Each of the two cable sockets on a servo motor needs a stand between it and the cover below. The stand gives its wires room, keeps the joint tight to IP65, and earths the socket's metal shell to the cover. That makes 40,000 a year.

Datum: the cover's flat seat and the socket's axis. The seat has a recess 19.1 across and 1.8 deep, with an O-ring of 1.2 cord round its mouth. The socket has a flange 25 square and a tail 19 across and 4 long; its solder ends reach 8 below the flange. Below them the wires need about 7 mm to gather into a 10 mm hole in the seat. The hole lies 2.4 off the socket's axis, towards the other socket, and its rubber bush has a lip 11.6 across and 0.8 high on the recess's floor, which the stand must clear. Four M2.5 screws on a 19 square run from the socket's flange down into the cover. Another O-ring of 1.2 cord goes round the socket's tail. A second stand is centred 25.2 away.

Eight millimetres of solder ends and seven for the wires make a height of 15. The shape is a constant section, so I extrude it in 6063-T6: 24.6 square, with a 17 bore and four 3 mm screw holes already in it. The 25 of the socket's flange would leave 0.2 between two stands side by side, which is too little: an extruded width of 25 can come out 0.25 over, and paint adds about 0.06 a side, so they could need 25.37 where they have 25.2. A section 24.6 square leaves 0.23 even then, and 1.2 of wall outside the screw holes, at the corners.

Metal is needed for the earth path. The piece is painted after sawing, and both ends are turned bare, so socket, stand and cover are clamped metal to metal.

The foot has a spigot 19 across and 1.5 long, which centres in the cover's recess and stops 0.3 short of its floor. The top repeats such a recess for the socket's tail, 19.1 across and 4.3 deep. Round its mouth a step 22.1 across and 0.9 deep takes the O-ring and squeezes its 1.2 cord by a quarter. The screw holes lie outside that step, with 0.9 of wall between, so they need no seal.

CAD program (CadQuery, mm):

```python
"""Pedestal. z = 0 is its foot. Both ends are turned bare, so that the socket's shell is clamped and earthed to the cover through metal."""

import cadquery as cq

PEDESTAL, PEDESTAL_H, PEDESTAL_R = 24.6, 15, 3  # two stand 25.2 apart, and stay clear when extruded wide and painted
PEDESTAL_BORE, PEDESTAL_HOLE, PEDESTAL_SPIGOT, SPIGOT_PLAY, SPIGOT_ROOM = 17, 3, 1.5, 0.1, 0.3
SOCKET_CORD_D = 22.1
SOCKET_CORD_DEPTH = 0.9
SOCKET_HOLES = 19
SHELL_TAIL_D = 19
SHELL_TAIL = 4
SOCKET_SCREWS = [(x * SOCKET_HOLES / 2, y * SOCKET_HOLES / 2) for x, y in ((-1, 1), (-1, -1), (1, -1), (1, 1))]


def turned(*points):
    """Round feature about the z axis, from (diameter, z) corners."""
    half = cq.Workplane("XZ").polyline([(d / 2, z) for d, z in points]).close()
    return half.revolve(360, (0, 0, 0), (0, 1, 0))


def socket_recess(depth):
    """The (diameter, z) corners of the recess below z = 0 for a socket's tail or a pedestal's spigot, with its O-ring."""
    bore = SHELL_TAIL_D + SPIGOT_PLAY
    return [(SOCKET_CORD_D, 0), (SOCKET_CORD_D, -SOCKET_CORD_DEPTH), (bore, -SOCKET_CORD_DEPTH), (bore, -depth)]


PEDESTAL_FOOT = [(SHELL_TAIL_D - 0.6, -PEDESTAL_SPIGOT), (SHELL_TAIL_D, 0.3 - PEDESTAL_SPIGOT), (SHELL_TAIL_D, 0)]
PEDESTAL_TOP = [(d, PEDESTAL_H + z) for d, z in socket_recess(SHELL_TAIL + SPIGOT_ROOM)]

pedestal = (
    cq.Workplane("XY")
    .box(PEDESTAL, PEDESTAL, PEDESTAL_H, centered=(True, True, False))
    .edges("|Z")
    .fillet(PEDESTAL_R)
    .faces(">Z")
    .workplane(origin=(0, 0, PEDESTAL_H))
    .hole(PEDESTAL_BORE)
    .pushPoints(SOCKET_SCREWS)
    .hole(PEDESTAL_HOLE)
    .union(turned((PEDESTAL_BORE, -PEDESTAL_SPIGOT), *PEDESTAL_FOOT, (PEDESTAL_BORE, 0)))
    .cut(turned((0, PEDESTAL_H), *PEDESTAL_TOP, (0, PEDESTAL_TOP[-1][1])))
)

result = pedestal
```
